The stem carries the air cylinder's force into the vacuum. Datum is the top of the crosshead that it moves, valve shut; the stroke is 56 mm upwards.

**Below:** the crosshead is 24 mm high and tapped M8 right through. A 2.5 mm cross pin passes 8.5 mm below the datum.

**Middle:** the stem runs through an 18 mm hole from 59 to 77 mm.

**Above:** a welded bellows, 37 mm outside and 19 mm inside, stands from 77 to 98 mm. Its top end must be joined to the stem, gas-tight. Its inside is vacuum, its outside air. A 42 mm bore surrounds it. The piston rod ends in an M8 stud 13 mm long and screws in from above. The cylinder's fixed underside is at 159 mm.

With 7 bar in the cylinder, the pull is up to 3.3 kN and the push 3.5 kN. The bellows must never be twisted, even when the rod is tightened.

The stem is part of the vacuum wall and is welded to the bellows, so it is one piece of 304L, turned from bar.

The shaft is 15 mm, with 1.5 mm of room in the hole and 2 mm inside the bellows. At the top a 37 mm collar, 4 mm thick, closes the bellows. A groove behind its lower face leaves a lip only 0.3 mm thick, which melts evenly with the thin bellows edge. The collar ends at 102 mm, so it stops 1 mm short of the cylinder after the stroke.

The rod's thread is a blind hole, tapped 15 mm deep, so nothing leaks through.

At the foot an M8 stud enters the crosshead and is drilled for the cross pin. Its 6.2 mm thread relief is the smallest section that carries the whole pull: 3,300/30.2 = 109 MPa. Just above it, two flats 13 mm apart take a spanner, which holds the stem while the rod is tightened.

The model, in build123d:

```python
"""Stem."""

from math import acos, atan2, cos, degrees, hypot, radians, sin, tan
from build123d import *

THREADS = {3: (0.5, 2.5), 4: (0.7, 3.3), 5: (0.8, 4.2), 6: (1, 5), 8: (1.25, 6.8), 10: (1.5, 8.5), 9.73: (0.907, 8.8)}  # pitch, tap drill
POINT = tan(radians(20)) / 2  # height of a drill's point over its diameter
TOP = 380
PIVOT = (-85, 326)
WRIST = (40, 110)
LEVER_L = 185
LINK_L = 65
CRANK_L = 50
CRANK_ANGLE = 24
CROSSHEAD_H = 24
CROSS_PIN = (2.5, 12)
CROSS_PIN_Z = -8.5
REACH = hypot(WRIST[0] - PIVOT[0], WRIST[1] - PIVOT[1])
LEVER_SHUT = degrees(atan2(WRIST[1] - PIVOT[1], WRIST[0] - PIVOT[0]) + acos((LEVER_L**2 + REACH**2 - LINK_L**2) / (2 * LEVER_L * REACH)))


def polar(length, angle, start=(0, 0)):
    return start[0] + length * cos(radians(angle)), start[1] + length * sin(radians(angle))


CRANK = polar(CRANK_L, LEVER_SHUT + CRANK_ANGLE, PIVOT)
STEM_D = 15
COLLAR_T = 4
STUD = 8
STUD_L = 13
STEM_TAP = (8, 15, 18)
FLATS, FLATS_H, FLATS_R = 13, 8, 5  # a spanner holds the stem here, so that the bellows is never twisted
BELLOWS_OD = 37
BELLOWS_L = 21
BELLOWS_FLANGE_T = 5
LIP_H = 2
LIP_T = 0.3
LIP_ROOT = 33
BELLOWS_FOOT = TOP + BELLOWS_FLANGE_T + LIP_H
STEM_FOOT, STEM_TOP = CRANK[1] + CROSSHEAD_H / 2, BELLOWS_FOOT + BELLOWS_L + COLLAR_T
STEM_L = STEM_TOP - STEM_FOOT


def revolved(points):
    """A body of revolution from (radius, height) points."""
    with BuildPart() as body:
        with BuildSketch(Plane.XZ):
            Polygon(*points, align=None)
        revolve(axis=Axis.Z)
    return body.part


def turned(outside, inside=(), grooves=()):
    """A turned piece from its rising outer and inner profiles, with grooves round the outside."""
    with BuildPart() as body:
        with BuildSketch(Plane.XZ):
            Polygon(*outside, *(inside[::-1] or [(0, outside[-1][1]), (0, outside[0][1])]), align=None)
            for d, start, width in grooves:
                with Locations((d / 2, start)):
                    Rectangle(max(r for r, _ in outside), width, align=Align.MIN, mode=Mode.SUBTRACT)
        revolve(axis=Axis.Z)
    return body.part


def tapped(d, deep, drilled, angle=140):
    """The room of a blind tapped hole, from z = 0 down."""
    core = THREADS[d][1]
    return revolved([(0, 0), (d / 2, 0), (d / 2, -deep), (core / 2, -deep), (core / 2, -drilled), (0, -drilled - POINT * core * (angle == 140))])


STUD_END, STUD_RELIEF = [(STUD / 2 - 1, -STUD_L), (STUD / 2, 1 - STUD_L), (STUD / 2, 0)], (STUD - 1.8, -2.5, 2.5)
STEM_LIP = (LIP_ROOT, STEM_L - COLLAR_T + LIP_T, LIP_H - LIP_T)
STEM_OUT = [*STUD_END, (STEM_D / 2, 0), (STEM_D / 2, STEM_L - COLLAR_T), (BELLOWS_OD / 2, STEM_L - COLLAR_T), (BELLOWS_OD / 2, STEM_L)]

with BuildPart() as stem:
    add(turned(STEM_OUT, grooves=[STUD_RELIEF, STEM_LIP]))
    add(Pos(0, 0, STEM_L) * tapped(*STEM_TAP), mode=Mode.SUBTRACT)
    with BuildSketch(Plane.XZ):
        with GridLocations(FLATS + 2 * FLATS_R, 0, 2, 1):
            SlotCenterToCenter(2 * FLATS_H, 2 * FLATS_R, rotation=90)
        with Locations((0, CROSS_PIN_Z)):
            Circle(CROSS_PIN[0] / 2)
    extrude(amount=STEM_D, both=True, mode=Mode.SUBTRACT)

result = stem.part
```
